Each end arm of a glass lifter swivels 90 degrees against this fixed plate, which has to guide, lock and limit it. Polar positions are from the swivel pin's axis.
- Behind: a 41.3 mm square tube with 5 mm corners, centred on the axis. It runs vertically for 129.5 mm, with its middle 25.4 mm above the axis. The plate is welded to it.
- Pin: 19.9 mm, pressed into the plate and into a steel sleeve behind it. The sleeve is 24.9 mm across, has the same bore as the plate, and is welded into the tube, through its full 41.3 mm.
- In front: a turning bush flange of 34 mm diameter rubs on the plate.
- The arm carries an 8 mm dowel at 28 mm radius, moving from 45 to 135 degrees. It may overrun by 1.5 degrees each way, so that the lock always finds its hole.
- Lock: an 8 mm sprung pin at 53 mm radius and 146 degrees, from a 22 mm boss welded behind.
- Load: 1,962 N downward, 106 mm in front.
- Needed: 120 a year, indoors.

One flat plate can do all three jobs, so it is laser cut from 6.35 mm S355 and welded to the tube.

The body is as tall as the tube, 129.5 mm. On one side it ends where the tube's flat face ends, which leaves an edge to weld. On the other it reaches 61 mm out, to carry the lock's boss.

A round nose of 38 mm radius surrounds the pin. It backs the whole bush flange and leaves 5.7 mm of steel outside the dowel's slot. The slot is 8.6 mm wide and stops the dowel 1.5 degrees past each end.

The pin's bore is reamed to 19.85 mm after welding, in one pass with the sleeve's, for a press fit 47.6 mm long that carries the overhung load at a peak pressure of about 36 N/mm². The plate's 6.35 mm alone would see about 1,600 N/mm², far past the steel's yield of 355, so the pin must never be fitted without the sleeve. The lock's 8.2 mm hole is drilled through its boss, so the two line up.

The part in CadQuery (millimetres):

```python
"""Index plate."""

import math
import cadquery as cq

T6 = 6.35
TUBE_CORNER = 5
INDEX_R = 53
INDEX_ANGLE = 146
PLUNGER_GUIDE = 8.2
SWIVEL_OVERRUN = 1.5
INDEX_EDGE = 61
INDEX_NOSE = 38
PIN_SLEEVE_BORE = 19.85
STOP_R, STOP_ANGLE, STOP_PIN, SWIVEL = 28, 45, 8, 90  # dowel and slot that end the swivel
ARM = 41.275
SLEEVE = 50.8
INNER_Z = 60
OUTER_Z = INNER_Z + SLEEVE
CROSS_L, CROSS_Z = INNER_Z + OUTER_Z - ARM, (OUTER_Z - INNER_Z) / 2


def polar(radius, angle):
    return radius * math.cos(math.radians(angle)), radius * math.sin(math.radians(angle))


slot = STOP_PIN + 0.6
short = math.degrees((slot - STOP_PIN) / 2 / STOP_R) - SWIVEL_OVERRUN
start, end = STOP_ANGLE + short, STOP_ANGLE + SWIVEL - short
middle = (start + end) / 2
inner, outer = STOP_R - slot / 2, STOP_R + slot / 2

plate = (
    cq.Workplane("XY")
    .moveTo((ARM / 2 - TUBE_CORNER - INDEX_EDGE) / 2, CROSS_Z)
    .rect(INDEX_EDGE + ARM / 2 - TUBE_CORNER, CROSS_L)
    .extrude(T6)
    .edges("|Z")
    .fillet(6)
    .union(cq.Workplane("XY").circle(INDEX_NOSE).extrude(T6))
)
plate = (
    plate.faces(">Z")
    .workplane(origin=(0, 0, T6))
    .hole(PIN_SLEEVE_BORE)
    .pushPoints([polar(INDEX_R, INDEX_ANGLE)])
    .hole(PLUNGER_GUIDE)
)
stop_slot = (
    cq.Workplane("XY")
    .moveTo(*polar(outer, start))
    .threePointArc(polar(outer, middle), polar(outer, end))
    .tangentArcPoint(polar(inner, end), relative=False)
    .threePointArc(polar(inner, middle), polar(inner, start))
    .tangentArcPoint(polar(outer, start), relative=False)
    .close()
    .extrude(T6)
)

result = plate.cut(stop_slot)
```
